- Joins a horizontal stage's carriage, behind, to a vertical stage's rail, in front.
- Datum: centre of the carriage's face; x to the right, z up.
- Carriage: 52 mm wide, 86 mm high; M5 threads at x = ±15, z = ±37.
- Rail: 60 x 150 mm, centred; M5 screws at x = ±15, z = ±65, reaching 8.5 mm beyond its back; 4 mm dowels at x = 0, z = ±65, 5 mm deep.
- A sheet bracket lies against the back, above z = 60.5; M4 screws at x = -22, 0 and 22, z = 72.
- The rail must stand square to the horizontal travel.
- The plate moves, and each millimetre of thickness pushes the tool further out.
- Load: 75 N, up to 90 mm in front of the carriage.
- 20 a year.

The plate should be thin, yet hold 8.5 mm of M5 thread. I take 12 mm of 6061, 60 mm wide like the rail and 158 mm high, which leaves room above the rail screws for the bracket's three M4 threads.

A groove across the back, 86.1 mm high and 2 mm deep, fits over the carriage. Pushed against one flank as it is screwed down, the plate lines up with the horizontal travel. The carriage screws enter from the front in 5.5 mm counterbores, so the rail lies flat over them. The rail's own screws are above and below the groove, in the full 12 mm.

The front face, its threads and the two dowel holes are milled in one set-up. The groove follows from the other side.

The model, in build123d:

```python
"""Z plate. The origin is in the middle of its back face, 2 mm behind the carriage's face; y points to the back."""

from dataclasses import dataclass, replace
from math import cos, radians
from build123d import *

WAYS = {"+X": (1, 0, 0), "-X": (-1, 0, 0), "+Y": (0, 1, 0), "-Y": (0, -1, 0), "+Z": (0, 0, 1), "-Z": (0, 0, -1)}
PITCH = {2: 0.4, 2.5: 0.45, 3: 0.5, 4: 0.7, 5: 0.8, 6: 1}
CLEARANCE = {2: 2.4, 2.5: 2.9, 3: 3.4, 4: 4.5, 5: 5.5, 6: 6.6}  # ISO 273, medium
COUNTERBORE = {3: 5.8, 4: 8, 5: 9.5, 6: 11}
SUNK_HEAD = 2.24  # ISO 10642: head over thread
DRILL_POINT = 0.3  # length of a 118 degree point over its diameter
FIT = 0.05  # play of a register
DOWEL, DOWEL_SLIP, DOWEL_DEPTH = (4, 10), 4.02, 5.5  # ISO 2338 dowel, its hole in the piece that is pushed onto it, and the depth of the holes
HERE = Location()


@dataclass(frozen=True)
class Holes:
    """Like holes, entered from the face that looks along side. size is the screw or pin that they are for."""
    side: str
    at: list
    size: float
    depth: float
    kind: str = "clear"  # clear, drill, ream or tap
    through: bool = True
    recess: float = 0  # depth of the counterbore
    sunk: bool = False
    fine: float = 0  # pitch, if not coarse

    @property
    def d(self):
        return CLEARANCE[self.size] if self.kind == "clear" else self.size

    @property
    def pitch(self):
        return self.fine or PITCH[self.size]

    @property
    def drill(self):
        if self.kind == "tap":
            return round((self.size - self.pitch) * 20) / 20
        return round(self.d - 0.2, 1) if self.kind == "ream" else self.d

    @property
    def drill_depth(self):
        return self.depth + (1.6 * self.pitch if self.kind == "tap" else 0.6 if self.kind == "ream" else 0)

    def frames(self, below=0):
        return [Location(Plane(p, z_dir=WAYS[self.side])) * Pos(0, 0, -below) for p in self.at]

    def seats(self):
        return self.frames(self.recess)

    def reversed(self):
        return replace(self, side={"+": "-", "-": "+"}[self.side[0]] + self.side[1])


def beneath(holes, upper, lower, depth, through=False):
    """The threads in the piece at lower that meet the clearance holes of the piece at upper."""
    frames = [lower.inverse() * upper * f for f in holes.frames(holes.depth)]
    side = max(WAYS, key=lambda name: frames[0].z_axis.direction.dot(Vector(WAYS[name])))
    return Holes(side, [tuple(round(v, 3) for v in f.position) for f in frames], holes.size, depth, "tap", through)


def dowel_holes(side, at):
    return Holes(side, at, DOWEL_SLIP, DOWEL_DEPTH, "ream", False)


def dowel_seats(holes, upper, lower):
    """The holes in the piece at lower whose dowels enter the piece at upper."""
    return replace(beneath(replace(holes, depth=0), upper, lower, DOWEL_DEPTH), size=DOWEL[0], kind="ream").reversed()


def grid(xs, ys, zs):
    return [(x, y, z) for x in xs for y in ys for z in zs]


def apart(span, middle=0):
    return middle - span / 2, middle + span / 2


PLATE = 15
GROOVE = 2  # depth of the grooves that locate one piece on another; a plate is pushed against one flank as it is screwed down
WALL_HEIGHT = 150
DECK = 2 * PLATE + WALL_HEIGHT - 2 * GROOVE
RAIL_WIDTH = 60
RAIL_FLOOR = 8
SHORT_RAIL = 150
RAIL_SCREW_END, RAIL_SCREW_SPAN = 10, 30
AXIS = 23  # height of the screw
HOUSING = 59
BLOCK_TOP = 35
BLOCK_NOSE = 33
BLOCK_SCREW_Y = apart(31)
TABLE_LENGTH = 52
TABLE_WIDTH = 86
TABLE_TOP = 48
TABLE_WEB_TOP = 42.5
TABLE_PATTERN = (30, 74)
LONG_BUFFER = 15
BUFFER_STEM = 3
BUFFER_POCKET = (12.5, 5.5)
ADAPTER = 19
TRACK_AXIS = 14.5


@dataclass(frozen=True)
class Servo:
    frame: float
    length: float
    flange: float
    pilot: float
    circle: float
    screw: float
    shaft: float
    shaft_length: float
    encoder: float
    plugs: tuple  # power, encoder: middle behind the flange's face, length, width
    plug_height: float

    @property
    def holes(self):
        across = apart(self.circle * cos(radians(45)))
        return Holes("-X", grid([-self.flange], across, across), self.screw, self.flange)


SERVO_60 = Servo(60, 119, 7.5, 50, 70, 5, 14, 30, 34, ((64, 31, 20), (106, 22, 24)), 13)
SERVO_40 = Servo(40, 109, 6, 30, 46, 4, 8, 25, 24, ((58, 24, 16), (96, 18, 18)), 10)


@dataclass(frozen=True)
class Block:
    """A runner block, which is the ball screw's nut too, and the web of the table that sits on it."""
    length: float
    web: float
    screw_x: tuple

    @property
    def back(self):
        return TABLE_LENGTH / 2 - self.web

    @property
    def screws(self):
        return Holes("+Z", grid(self.screw_x, BLOCK_SCREW_Y, [TABLE_WEB_TOP]), 4, TABLE_WEB_TOP - BLOCK_TOP, recess=4)

    @property
    def threads(self):
        return beneath(self.screws, HERE, HERE, 7.6)

    @property
    def buffers(self):
        return Holes("-X", grid([self.back], apart(47), [37]), BUFFER_STEM, BUFFER_STEM + 0.5, "drill", False)


LONG_BLOCK = Block(66, TABLE_LENGTH, apart(30))


@dataclass(frozen=True)
class Stage:
    name: str
    at: Location
    rail: float
    block: Block
    lead: float
    table_x: float
    servo: Servo
    sensors: tuple  # home, limit, limit: side, place along the rail; a limit trips at least 3 before the buffers, and the drive stops within 2.8
    flags: tuple
    buffers: tuple  # length of the pair behind the table, and of the pair in the end plate

    @property
    def table(self):
        return self.at * Pos(self.table_x, 0, 0)

    @property
    def end(self):
        return self.at * Pos(self.rail, 0, 0)

    @property
    def motor(self):
        return self.at * Pos(-HOUSING - ADAPTER * (self.servo is SERVO_60), 0, AXIS)

    @property
    def travel(self):
        return self.buffers[0] - self.block.back - self.table_x, self.rail + BUFFER_POCKET[1] - self.buffers[1] - BLOCK_NOSE - self.table_x

    def on_axis(self, x):
        return self.at * Location((x, 0, AXIS), (0, 90, 0))

    def on_side(self, side, x, out):
        return self.at * Location((x, side * (RAIL_WIDTH / 2 + out), TRACK_AXIS), (0, 0, 90 - 90 * side))

    def point(self, x, y, z):
        return [round(v, 2) for v in (self.at * Pos(x, y, z)).position]

    def way(self, x, y, z):
        return [round(a - b, 2) for a, b in zip(self.point(x, y, z), self.point(0, 0, 0))]


def rail_holes(length):
    return Holes("+Z", grid((RAIL_SCREW_END, length - RAIL_SCREW_END), apart(RAIL_SCREW_SPAN), [RAIL_FLOOR]), 5, RAIL_FLOOR, recess=4.5)


def rail_dowels(length):
    return dowel_holes("-Z", grid((RAIL_SCREW_END, length - RAIL_SCREW_END), [0], [0]))


UPRIGHT_Y = -64
Y_HEIGHT = 311.5
HEAD_X = 86
Z_PLATE, Z_PLATE_HEIGHT = 12, 158
Z_PLATE_Y = UPRIGHT_Y - TABLE_TOP + GROOVE
TOOL_HEIGHT = 296.5
STAGE_Z = Stage("Z", Location(Plane((HEAD_X, Z_PLATE_Y - Z_PLATE, Y_HEIGHT + SHORT_RAIL / 2), WAYS["-Z"], WAYS["-Y"])), SHORT_RAIL, LONG_BLOCK, 5,
                Y_HEIGHT + SHORT_RAIL / 2 - TOOL_HEIGHT, SERVO_40, ((1, 86), (1, 48.5), (1, 124)), (1,), (LONG_BUFFER, LONG_BUFFER))
SADDLE = 12
SADDLE_TOP = DECK + TABLE_TOP + SADDLE - GROOVE
UPRIGHT_HEIGHT = 108
Z_PLATE_AT = Pos(HEAD_X, Z_PLATE_Y, Y_HEIGHT)
Z_PLATE_SCREWS = Holes("-Y", grid(apart(TABLE_PATTERN[0]), [-Z_PLATE], apart(TABLE_PATTERN[1])), 5, Z_PLATE - GROOVE, recess=5.5)
Z_PLATE_RAIL_THREADS = beneath(rail_holes(SHORT_RAIL), STAGE_Z.at, Z_PLATE_AT, Z_PLATE, True)
Z_PLATE_DOWELS = dowel_seats(rail_dowels(SHORT_RAIL), STAGE_Z.at, Z_PLATE_AT)
PLATE_CORNER = 1
CHAIN_RADIUS = 75
THIN, THICK = 2, 3  # sheet steel
Y_TRAY_TOP = SADDLE_TOP + UPRIGHT_HEIGHT + THIN
SHELF_TOP = Y_TRAY_TOP + 2 * CHAIN_RADIUS - THICK
BRACKET_AT = Pos(57, Z_PLATE_Y, SHELF_TOP)
BRACKET_SCREWS = Holes("+Y", grid((7, 29, 51), [THICK], [-107.5]), 4, THICK)
Z_PLATE_BRACKET_THREADS = beneath(BRACKET_SCREWS, BRACKET_AT, Z_PLATE_AT, Z_PLATE, True)
HANGING = (Align.CENTER, Align.CENTER, Align.MAX)
CUT = Mode.SUBTRACT


def slab(xs, ys, zs, mode=Mode.ADD):
    with Locations((min(xs), min(ys), min(zs))):
        Box(*(abs(b - a) for a, b in (xs, ys, zs)), align=Align.MIN, mode=mode)


def cut_holes(*tables):
    for h in tables:
        with Locations(*h.frames()):
            Cylinder(h.d / 2, h.depth, align=HANGING, mode=CUT)
            if h.recess:
                Cylinder(COUNTERBORE[h.size] / 2, h.recess, align=HANGING, mode=CUT)
            if h.sunk:
                Cone(0, SUNK_HEAD * h.size / 2, SUNK_HEAD * h.size / 2, align=HANGING, mode=CUT)
            if not h.through:
                Cylinder(h.drill / 2, h.drill_depth, align=HANGING, mode=CUT)
                with Locations((0, 0, -h.drill_depth)):
                    Cone(0, h.drill / 2, DRILL_POINT * h.drill, align=HANGING, mode=CUT)


def panel(plane, xs, ys, corner=0):
    """A rectangle with chamfered corners."""
    with BuildSketch(plane) as sketch:
        with Locations((xs[0], ys[0])):
            Rectangle(xs[1] - xs[0], ys[1] - ys[0], align=Align.MIN)
        if corner:
            chamfer(sketch.vertices(), corner)
    return sketch.sketch


def z_plate_outline():
    return panel(Plane.XZ, apart(RAIL_WIDTH), apart(Z_PLATE_HEIGHT), PLATE_CORNER)


with BuildPart() as plate:
    extrude(z_plate_outline(), Z_PLATE)
    slab(apart(RAIL_WIDTH), (-GROOVE, 0), apart(TABLE_WIDTH + 2 * FIT), CUT)
    cut_holes(Z_PLATE_SCREWS, Z_PLATE_RAIL_THREADS, Z_PLATE_DOWELS, Z_PLATE_BRACKET_THREADS)

result = plate.part
```
